- Purpose: joins a cable's screen to the metal shell of a connector, and comes out with the plastic insert when the cable is rewired.
- Datum: the connector's front face and axis.
- Insert: a slot 2.14 × 0.4 mm, its floor 5 mm from the axis, open at the insert's rear face at 26 mm and ending at 22 mm. Above it a 1.2 mm wide gap opens to the shell and runs forward to 11.9 mm.
- Shell bore: radius 6.58 mm at 14 mm and 6.61 mm at 17 mm, where it steps out to 7.05 mm. The insert slides in from behind, past this step.
- Screen: twisted to about 1 mm and soldered on behind the insert, inside a sleeve of 6.05 mm radius that is 5 mm long.
- It must press the shell firmly enough for a steady bond, for years.
- Quantity: 200,000 a year.

A part that solders, springs and conducts suits phosphor bronze, here 0.4 mm strip, blanked, bent and tinned.

The shank is 2.2 mm wide with barbs to 2.6 mm. It is pressed in from behind and stays when the insert is out. Behind the insert it carries a 1.2 mm eye for the screen.

The finger is 1.1 mm wide and touches the narrow bore at 14 mm, ahead of the step, because that leaves about 8 mm of free length. It sits at 9° and is bent 3.5° further when free, so the shell pushes it in by 0.46 mm. With E = 110,000 MPa, 3 × 645 × 0.46 / 8³ gives 1.7 N, at about 475 MPa.

Its last 1.6 mm turns back toward the axis at 25°. Without that ramp the finger's end would catch on the step as the insert goes in.

The model, in FreeCAD:

```python
"""Ground tag. A strip with z outward from its seat."""

from math import cos, radians, sin, tan
import FreeCAD as App
import Part
from FreeCAD import Vector

INSERT_END = 26
BITE = 0.2
TAG_T = 0.4
TAG_W = 2.2
TAG_BEND_R = 1
SHANK_Y, TAG_END, EYE_D = 22, 30.5, 1.2
FINGER_W = 1.1
FINGER_Y = 21.5
FINGER_L = 7.5
FINGER_ANGLE = 9
FINGER_TIP, FINGER_TIP_ANGLE = 1.6, 25  # leads it over the step in the bore


def barbed(half, start, end):
    """One edge of a strip from start to end, (across, along), with a barb that enters toward end."""
    return [(half, start), (half, start + (end - start) * 0.25), (half + BITE, start + (end - start) * 0.3), (half + BITE, start + (end - start) * 0.45), (half - BITE, end)]


def strip(edge):
    """The outline of a strip from one of its two like edges."""
    return [*edge, *[(-x, y) for x, y in reversed(edge)]]


def tag_edge():
    """One edge of the ground tag's flat part, from the eye to the barbed shank."""
    return [(TAG_W / 2 - 0.4, TAG_END), (TAG_W / 2, TAG_END - 0.4), *barbed(TAG_W / 2, INSERT_END - 1, SHANK_Y)]


def finger_side(offset):
    """One side of the finger, (y, z), at an offset from its middle line, with sharp bends."""
    points = []
    for (y, z), before, after in finger_line:
        lean = radians((before + after) / 2)
        reach = offset / cos(radians((after - before) / 2))
        points.append((y + reach * sin(lean), z + reach * cos(lean)))
    return points


middle = TAG_T / 2
crest = (FINGER_Y - FINGER_L, middle + FINGER_L * tan(radians(FINGER_ANGLE)))
tip = (crest[0] - FINGER_TIP, crest[1] - FINGER_TIP * tan(radians(FINGER_TIP_ANGLE)))

# each point of the finger's middle line, with the slope before and after it
finger_line = [
    ((SHANK_Y, middle), 0, 0),
    ((FINGER_Y, middle), 0, FINGER_ANGLE),
    (crest, FINGER_ANGLE, -FINGER_TIP_ANGLE),
    (tip, -FINGER_TIP_ANGLE, -FINGER_TIP_ANGLE),
]
upper, lower = finger_side(middle), finger_side(-middle)


def prism(points, direction):
    """Extrudes the closed outline through the given points."""
    return Part.Face(Part.makePolygon([*points, points[0]])).extrude(direction)


def bend_edges(shape, *points):
    """Selects the finger's bend edges through the given (y, z) points."""
    return [min(shape.Edges, key=lambda edge: edge.CenterOfMass.distanceToPoint(Vector(0, y, z))) for y, z in points]


flat = prism([Vector(x, y, 0) for x, y in strip(tag_edge())], Vector(0, 0, TAG_T))
flat = flat.cut(Part.makeCylinder(EYE_D / 2, TAG_T, Vector(0, TAG_END - EYE_D, 0)))

finger = prism([Vector(-FINGER_W / 2, y, z) for y, z in [*upper, *reversed(lower)]], Vector(FINGER_W, 0, 0))
finger = finger.makeFillet(TAG_BEND_R, bend_edges(finger, upper[1], lower[2]))
finger = finger.makeFillet(TAG_BEND_R + TAG_T, bend_edges(finger, lower[1], upper[2]))

result = flat.fuse(finger).removeSplitter()
Part.show(result)
```
